The upper stem stands on the case of a hand-held rubber hardness gauge. It guides the measuring spindle, ends its downward travel, and takes a cap or a test stand. Heights are from its seat on the case.

- Case: 8 mm bore, 6.5 mm deep, under a flat 10 mm seat.
- Guide bush, 6 mm outside and 5 mm long: lower end at -6.5 mm.
- Spindle at rest: 3.95 mm thick up to -1 mm, then 3 mm. It rises 3 mm.
- The stop screw in the spindle's top has a head 4 mm wide and 1.6 mm high. It must land at +3.5 mm and stay inside the stem over the whole travel.
- Cap and stand: M7 x 0.5 external thread above a 9 mm collar, whose face is at +2 mm.
- Load: 12.5 N downward, and the torque of tightening the cap.
- Quantity: 8,000 a year.

The stem is round on one axis, so it is turned from bar. C360 brass cuts cleanly in the fine thread and thin walls.

A web 1 mm thick crosses the bore to stop the spindle. Its 3.2 mm hole passes the spindle's 3 mm end and leaves a ring 0.4 mm wide under the screw head. The web's underside is at +2.5 mm, and the spindle's shoulder rises only to +2 mm.

The screw head's top rises to 3.5 + 1.6 + 3 = 8.1 mm. The stub ends at 10.5 mm, so the head stays 2.4 mm inside and cannot touch cap or stand. A relief at the thread's root lets both seat on the collar.

The spigot is 0.02 mm oversize for a press fit. A straight knurl on part of its length cuts into the case and takes the torque. The push rests on a 9 mm shoulder: 12.5 N / 13 mm² is about 1 N/mm².

CAD program (FreeCAD, mm):

```python
"""Upper stem. A threaded stub for the cap or a test stand; the stop screw's head rests on a web inside it."""

import FreeCAD as App
import Part
from FreeCAD import Vector

DIAL_Z = 66
EDGE, KNURL_DEPTH = 0.3, 0.3
PRESS = 0.02
RELIEF_W, RELIEF_DROP = 1, 0.7  # a thread's relief, and how far it is under the diameter
BOSS_R = 20.3
SEAT_R = 26.8
STEM_HOLE = 8
STEM_D = 9
MOUNT_THREAD, MOUNT_L = 7, 8.5  # M7 x 0.5 mount for a test stand
STEM_BORE = 4.3
STEM_L = 2
STOP_BORE, STOP_DEPTH, STOP_HOLE, STOP_WEB = 4.5, 7, 3.2, 1  # the stop screw stays inside the mount over the whole travel
SPIGOT_D, SPIGOT_L = STEM_HOLE + PRESS, SEAT_R - BOSS_R
SPIGOT_KNURL, SPIGOT_RIBS, SPIGOT_KNURL_DEPTH = (-3.5, -0.5), 50, 0.15  # a straight knurl cuts into the case and takes the torque
BUSH_D = 6
BUSH_L = 5
UPPER_SEAT_Z = DIAL_Z + SEAT_R
CAP_Z = UPPER_SEAT_Z + STEM_L
STOP_Z = CAP_Z + MOUNT_L - STOP_DEPTH


def half_section(*corners):
    """The face to revolve about z, through corners (diameter, z) or (diameter, z, chamfer)."""
    points = [Vector(c[0] / 2, 0, c[1]) for c in corners]
    outline = []
    for i, (corner, point) in enumerate(zip(corners, points)):
        if len(corner) == 3:
            for neighbour in (points[i - 1], points[(i + 1) % len(points)]):
                outline.append(point + (neighbour - point).normalize() * corner[2])
        else:
            outline.append(point)
    return Part.Face(Part.makePolygon(outline + outline[:1]))


def knurl(d, ribs, low, high, depth=KNURL_DEPTH):
    """The grooves of a straight knurl."""
    r = d / 2
    corners = [Vector(r + depth, 0, low), Vector(r, depth, low), Vector(r - depth, 0, low), Vector(r, -depth, low)]
    groove = Part.Face(Part.makePolygon(corners + corners[:1])).extrude(Vector(0, 0, high - low))
    return [groove.rotated(Vector(0, 0, 0), Vector(0, 0, 1), (i + 0.5) * 360 / ribs) for i in range(ribs)]


relief_d, top, bush_floor, stop = MOUNT_THREAD - RELIEF_DROP, STEM_L + MOUNT_L, BUSH_L - SPIGOT_L, STOP_Z - UPPER_SEAT_Z
section = half_section((BUSH_D, -SPIGOT_L), (SPIGOT_D, -SPIGOT_L, EDGE), (SPIGOT_D, 0), (STEM_D, 0),
                       (STEM_D, STEM_L), (relief_d, STEM_L), (relief_d, STEM_L + RELIEF_W), (MOUNT_THREAD, STEM_L + RELIEF_W),
                       (MOUNT_THREAD, top, EDGE), (STOP_BORE, top), (STOP_BORE, stop), (STOP_HOLE, stop), (STOP_HOLE, stop - STOP_WEB),
                       (STEM_BORE, stop - STOP_WEB), (STEM_BORE, bush_floor), (BUSH_D, bush_floor))
stem = section.revolve(Vector(0, 0, 0), Vector(0, 0, 1), 360)
stem = stem.cut(knurl(SPIGOT_D, SPIGOT_RIBS, *SPIGOT_KNURL, SPIGOT_KNURL_DEPTH))

result = stem
Part.show(result)
```
